Two stacked carbon springs end in the toe of a prosthetic foot, tied together by a wound band. Between them lies a urethane liner, 1 mm thick and flush with their edges. Please design what covers and protects them, and what the forefoot stands on.

Datum: the pylon's centre line at floor level. The springs are 65 mm wide at the ball, 121 mm ahead, and end in a round tip 167 mm ahead. At 147 mm ahead their stack runs from 2.9 to 11.3 mm above the floor. The band lies 122 to 136 mm ahead and reaches down to 0.7 mm above the floor and up to 11.4 mm. Between 116 and 119 mm ahead the stack's sides are smooth and free.

The floor pushes with up to 2,600 N at the ball. A foot shell goes over it all: stay within 75 mm wide and 175 mm ahead. It meets sea water, chlorine and sand. 1,200 a year.

A cap made separately would need a fit round two springs and a band, and would trap sand. I mould TPU straight over them, with the toe standing in the mould as an insert. The cap ends 119 mm ahead, so the mould can close on the smooth sides just behind it.

The outline follows the springs 2 mm further out, which makes the cap 50 mm long and about 69 mm wide. The underside is an arc that touches the floor at the ball and rises toward the tip, so the foot rolls over it. Under the band only 0.7 mm of TPU is left. That is thin, but the shell takes the wear from the ground. The long edges are rounded by 2.2 mm above and 1.5 mm below.

The part in CadQuery (millimetres):

```python
"""Toe cap."""

import math
import cadquery as cq

BALL_Y = -121  # the widest place
BALL_HALF = 32.4
TOE_LENGTH = 46  # from the ball to the plates' tip
TOE_RADIUS = 27
FLANK_TURN = 8  # the flanks' arcs run on so far behind the ball, past the cap's rear
HEEL_STRIKE = 47  # where the tail touches the floor
DRAFT = 1
PLATE_EDGE = 0.8
SEAT_SLOPE = 11
SEAT_Z = 38.5  # on the pylon's centre line
SEAT_FRONT = -23
KEEL_TOP = [(-172, 13.1), (-147, 11.3), (-117, 11.1), (-100, 12.9), (-83, 16.3), (-66, 20.8), (-49, 25.9), (-32, 31.6)]
HEEL_UNDER = [(-172, 6.4), (-147, 2.9), (-117, 1), (-104, 0.9), (-92, 1.8), (-76, 5.1), (-61, 9.1), (-43, 12.1), (-27, 13.2), (-11, 11.8), (3, 8.8), (21, 4.2), (36, 0.9)]
WRAP_THICK = 0.8
WRAP_SEAT = [(-138, 30.6, 1.8, 11.4, 0.5), (-136, 30.2, 2.2, 10.6, 3), (-122, 32, 1.5, 10.6, 3), (-120, 32.8, 0.8, 11.4, 0.5)]  # (y, half width, under, top, corner)
CAP_REAR = -119
CAP_WALL = 2
CAP_TOP = [(-172, 15), (-147, 12.7), (-110, 12.5)]
CAP_UNDER = [(-172, 4.6), (BALL_Y, 0), (2 * BALL_Y + 172, 4.6)]
CAP_TOP_EDGE, CAP_UNDER_EDGE, CAP_REAR_EDGE = 2.2, 1.5, 1


def sin(degrees):
    return math.sin(math.radians(degrees))


def cos(degrees):
    return math.cos(math.radians(degrees))


def tan(degrees):
    return math.tan(math.radians(degrees))


def on_seat(y):
    """(y, z) on the keel's seat."""
    return y, SEAT_Z + y * tan(SEAT_SLOPE)


ALONG_SEAT = (cos(SEAT_SLOPE), sin(SEAT_SLOPE))


def plate_outline(z, grow=0):
    """The plates' front from above, at height z: a toe of three arcs, cut off square behind the cap."""
    half, length, tip = BALL_HALF + grow, TOE_LENGTH + grow, TOE_RADIUS + grow
    flank = (half**2 - tip**2 + (length - tip) ** 2) / (2 * (half - tip))
    turn = math.degrees(math.atan2(length - tip, flank - half))
    nose = (tip * cos(turn), BALL_Y - length + tip - tip * sin(turn))
    end = (half - flank * (1 - cos(FLANK_TURN)), BALL_Y + flank * sin(FLANK_TURN))
    return (
        cq.Workplane("XY", origin=(0, 0, z))
        .moveTo(-end[0], end[1])
        .threePointArc((-half, BALL_Y), (-nose[0], nose[1]))
        .threePointArc((0, BALL_Y - length), nose)
        .threePointArc((half, BALL_Y), end)
        .close()
    )


def plate_prism():
    """The outline drawn up through the plates with the mould's draft."""
    levels = (-1, SEAT_Z)
    return cq.Solid.makeLoft([plate_outline(z, -z * tan(DRAFT)).val() for z in levels], True)


def is_rim(edge):
    """Whether an edge of a top or under face runs round the toe."""
    return edge.BoundingBox().xlen > 1 and edge.Center().y < CAP_REAR


def wrap_body(rows):
    """A solid through sections round both plates, given like those of the wrap's seat."""
    sections = []
    for y, half, under, top, corner in rows:
        section = cq.Workplane("XZ", origin=(0, y, (under + top) / 2)).rect(2 * half, top - under).val()
        sections.append(section.fillet2D(corner, section.Vertices()))
    return cq.Workplane(obj=cq.Solid.makeLoft(sections, True))


def wrap_groove():
    """What the wrap's seat takes from the plates and the liner."""
    front, rear = WRAP_SEAT[0][0], WRAP_SEAT[-1][0]
    return (
        cq.Workplane("XY")
        .box(4 * BALL_HALF, rear - front, SEAT_Z)
        .translate((0, (front + rear) / 2, 0))
        .cut(wrap_body(WRAP_SEAT))
    )


def plate_stack():
    """The front of keel, liner and heel plate, which lie on each other without a gap."""
    return (
        cq.Workplane("YZ")
        .spline([*KEEL_TOP, on_seat(SEAT_FRONT)], tangents=[(cos(6), -sin(6)), ALONG_SEAT])
        .lineTo(HEEL_STRIKE, 0)
        .spline([*HEEL_UNDER, (HEEL_STRIKE, 0)], tangents=[(cos(10), -sin(10)), (1, 0)])
        .moveTo(*HEEL_UNDER[0])
        .lineTo(*KEEL_TOP[0])
        .wire()
        .extrude(BALL_HALF + 2, both=True)
        .intersect(cq.Workplane(obj=plate_prism()))
        .faces(">Z")
        .edges()
        .filter(is_rim)
        .fillet(PLATE_EDGE)
        .cut(wrap_groove())
    )


def toe_wrap_skin():
    """The wrap's outside, which thins out toward both edges."""
    front, rear = WRAP_SEAT[1:-1]
    full = [(y + way * WRAP_THICK, half + WRAP_THICK, under - WRAP_THICK, top + WRAP_THICK, corner + WRAP_THICK)
            for way, (y, half, under, top, corner) in ((1, front), (-1, rear))]
    return wrap_body([front, *full, rear])


def toe_cap_skin():
    """The toe cap's outside."""
    behind = cq.Workplane("XZ", origin=(0, CAP_REAR, 0)).rect(4 * BALL_HALF, 4 * SEAT_Z).extrude(-100)
    return (
        cq.Workplane("YZ")
        .moveTo(*CAP_TOP[0])
        .threePointArc(*CAP_TOP[1:])
        .lineTo(*CAP_UNDER[2])
        .threePointArc(CAP_UNDER[1], CAP_UNDER[0])
        .close()
        .extrude(BALL_HALF + 2 * CAP_WALL, both=True)
        .intersect(plate_outline(-1, CAP_WALL).extrude(SEAT_Z))
        .faces(">Z")
        .edges()
        .filter(is_rim)
        .fillet(CAP_TOP_EDGE)
        .faces("<Z")
        .edges()
        .filter(is_rim)
        .fillet(CAP_UNDER_EDGE)
        .cut(behind)
        .faces(">Y")
        .edges()
        .fillet(CAP_REAR_EDGE)
    )


result = toe_cap_skin().cut(toe_wrap_skin()).cut(plate_stack())
```
